- Bearing housing for the four pivots of a parallelogram lift that raises a person.
- It sits across the end of a square steel tube, which will be bored to suit. Two tubes are used, 40 × 40 × 2 and 30 × 30 × 2, and one boss should fit both.
- Datum: the pivot's axis and the tube's middle plane.
- On each side stands a fork plate; their inner faces are 50 mm apart.
- A 16 mm pin runs in two flanged bushes, one from each end: 18 mm outside, 12 mm long, flange 24 × 1 mm. Their seat is H7.
- The flanges run against the fork plates, with just under 1 mm of end play in all.
- Load: about 3 kN across the axis, swinging through 55 degrees.
- Indoors; 120 a year.

Two neighbours bound the outside diameter. The bush's flange is 24 mm and needs a full face to land on, while the smaller tube is only 26 mm wide inside. The boss is 24.9 mm, for a 25 mm hole in either tube.

Its length is 50 − 2 × 1 − 0.8 = 47.2 mm, which leaves 0.8 mm of end play. It stands out of both tubes, so there is room for a weld all round on each side.

It is turned from S235, which welds readily to the tube. The 18 mm bore is only drilled at first and reamed to H7 after welding, because the heat would spoil a finished seat. A 0.5 mm chamfer at each edge leads the bushes in, and leaves a 23.9 mm face under the flange. With 3 kN on two bushes, the pressure is 1,500 / (16 × 12) = 8 N/mm².

The model, in build123d:

```python
"""Pivot boss. The bore is H7 for two flanged bushes."""

from build123d import *

LEAD_IN = 0.5
FORK_PLAY = 0.8
COLUMN_W = 50
CHEEK_Y = COLUMN_W / 2
PIVOT_PIN, BOSS_D = 16, 25
PIVOT_BUSH = (PIVOT_PIN, 18, 12, 24, 1)
BOSS_L = 2 * (CHEEK_Y - PIVOT_BUSH[4]) - FORK_PLAY

with BuildPart() as boss:
    Cylinder(BOSS_D / 2 - 0.05, BOSS_L)
    Hole(PIVOT_BUSH[1] / 2)
    chamfer(boss.edges().filter_by(GeomType.CIRCLE), LEAD_IN)

result = boss.part
```
